In a servo motor's holding brake, this hub passes the torque from the friction disc to the shaft. The disc must slide along it freely. Datum: the hub's front end, in mm.

- Shaft: 11.97 diameter, with a 4 × 4 × 10 key centred at 6 that stands 1.5 proud. Circlips hold the hub over a length of 12.
- Disc: steel carrier 1.9 thick, between 8.35 and 10.25, moving by 0.2. Its hole will be made to suit the hub, with 0.05 of play on each flank and the die's roll, 0.25 wide and deep, in front.
- Torque 3 N m, either way; speed to 4,500 rpm.
- The disc is pushed on unseen from the rear and may hang 1.1 off centre.
- A fixed sleeve of 27 bore surrounds the front of the hub.
- Dry, with some lining dust. 20,000 a year.

Ten straight teeth let the disc slide and share the torque: 3 N m at a radius of 11.5 is 260 N, or 26 N a tooth. They measure 25 over the tips, which leaves 1 mm to the sleeve.

Pressing and sintering forms teeth, keyway and lead-ins in one stroke, with no broaching. Only the bore is sized afterwards.

One tooth stands over the keyway. It leaves 4.6 mm of metal there, where a gap between teeth would leave 2.6.

Because the disc arrives unseen and hanging, the last 1.2 mm of the teeth tapers all round: 0.85 on each flank and 1.1 at tips and roots. The flanks alone would not catch a disc that hangs 1.1 off centre; the play and the roll of its hole add 0.05 and 0.25, which makes 1.15 across a tooth. But the flanks lean by 20 degrees, and square to them that is only 1.15 × cos 20° = 1.08: a disc that hangs straight toward a flank is missed by 0.02. Both ends are alike, so the hub cannot be fitted the wrong way round. A narrow flat beside each taper keeps the press punch from ending in a knife edge. It is 0.15 wide, and the roll does not carry the disc over it. When the disc's front reaches the flat, the edge behind the roll is still 0.25 up the taper, where the flank lies 0.15 + 0.25 × 0.7 / 1.2 = 0.30 in. With the play, the disc can sit 0.35 aside, but play and roll clear only 0.30, so it catches by 0.05.

So with this disc, the hub as drawn misses the blind fit. The disc's hole must be coined in front, 0.5 wide and deep, in place of the roll. Square to a flank, the lead-in then catches (0.85 + 0.05 + 0.5) × cos 20° = 1.32. At the flat the disc sits at most 0.05 + 0.15 + 0.5 × 0.7 / 1.2 = 0.49 aside, and 0.55 clears. The 1.4 mm of full wall left in the carrier bears 26 N a tooth at under 20 N/mm². The disc must go on with its coined side first.

The model, in FreeCAD:

```python
"""Brake hub. At both ends, the flanks, tips and roots of its teeth lead the disc in."""

from math import cos, radians, sin, tan
import FreeCAD as App
import Part
from FreeCAD import Vector

HUB_L = 12
HUB_BORE = 12
HUB_MOUTH = 0.3
HUB_TEETH, HUB_ROOT, HUB_TIP, HUB_TOOTH = 10, 21, 25, 3.6
HUB_LEAD, HUB_LEAD_FLANK, HUB_LEAD_RADIAL = 1.2, 0.85, 1.1  # lead-in all round the teeth
KEY_W = 4
KEY_HUB = 1.8
KEY_PLAY = 0.05
PUNCH_LAND = 0.15  # flat beside a sintered chamfer


def slope(angle):
    return tan(radians(angle))


def polar(radius, angle):
    return radius * cos(radians(angle)), radius * sin(radians(angle))


def turned(point, angle):
    """A corner (x, y, radius), turned about the origin."""
    c, s = polar(1, angle)
    return point[0] * c - point[1] * s, point[0] * s + point[1] * c, point[2]


def figure(corners, z):
    """A closed wire at height z through corners (x, y, radius), each rounded."""
    points = [Vector(x, y, z) for x, y, _ in corners]
    arcs = []
    for i, (_, _, radius) in enumerate(corners):
        p = points[i]
        back = (points[i - 1] - p).normalize()
        ahead = (points[(i + 1) % len(points)] - p).normalize()
        inward = (back + ahead).normalize()
        half = back.getAngle(ahead) / 2
        reach = radius / tan(half)
        middle = p + inward * (radius / sin(half) - radius)
        arcs.append((p + back * reach, middle, p + ahead * reach))
    edges = []
    for arc, following in zip(arcs, arcs[1:] + arcs[:1]):
        edges.append(Part.Arc(*arc).toShape())
        edges.append(Part.LineSegment(arc[2], following[0]).toShape())
    return Part.Wire(edges)


def spline_corners(wider=0.0, further=0.0):
    """The hub's teeth with 20 degree flanks, one of them over the keyway; each flank lies wider, and tips and roots further out, by so much."""
    root, tip, middle = HUB_ROOT / 2 + further - 0.3, HUB_TIP / 2 + further - 0.1, (HUB_ROOT + HUB_TIP) / 4
    flank = [(u, HUB_TOOTH / 2 + wider + (middle - u) * slope(20), 0.5) for u in (root, tip)]
    tooth = [(u, -v, r) for u, v, r in flank] + flank[::-1]
    return [turned(c, 90 + 360 / HUB_TEETH * k) for k in range(HUB_TEETH) for c in tooth]


nose, land = spline_corners(-HUB_LEAD_FLANK, -HUB_LEAD_RADIAL), spline_corners(-PUNCH_LAND, -PUNCH_LAND)
hub = Part.Face(figure(spline_corners(), HUB_LEAD)).extrude(Vector(0, 0, HUB_L - 2 * HUB_LEAD))
for end, foot in ((0, HUB_LEAD), (HUB_L, HUB_L - HUB_LEAD)):
    hub = hub.fuse(Part.makeLoft([figure(land, foot), figure(nose, end)], True, True))

# bore with its keyway, which points up
width = KEY_W + KEY_PLAY
hub = hub.cut(Part.makeCylinder(HUB_BORE / 2, HUB_L))
hub = hub.cut(Part.makeBox(width, HUB_BORE / 2 + KEY_HUB, HUB_L, Vector(-width / 2, 0, 0)))

# 45 degree mouths; the cones reach 1 mm to either side of the end faces
mouth = HUB_BORE / 2 + HUB_MOUTH
hub = hub.cut(Part.makeCone(mouth + 1, mouth - 1, 2, Vector(0, 0, -1)))
hub = hub.cut(Part.makeCone(mouth - 1, mouth + 1, 2, Vector(0, 0, HUB_L - 1)))

result = hub
Part.show(result)
```
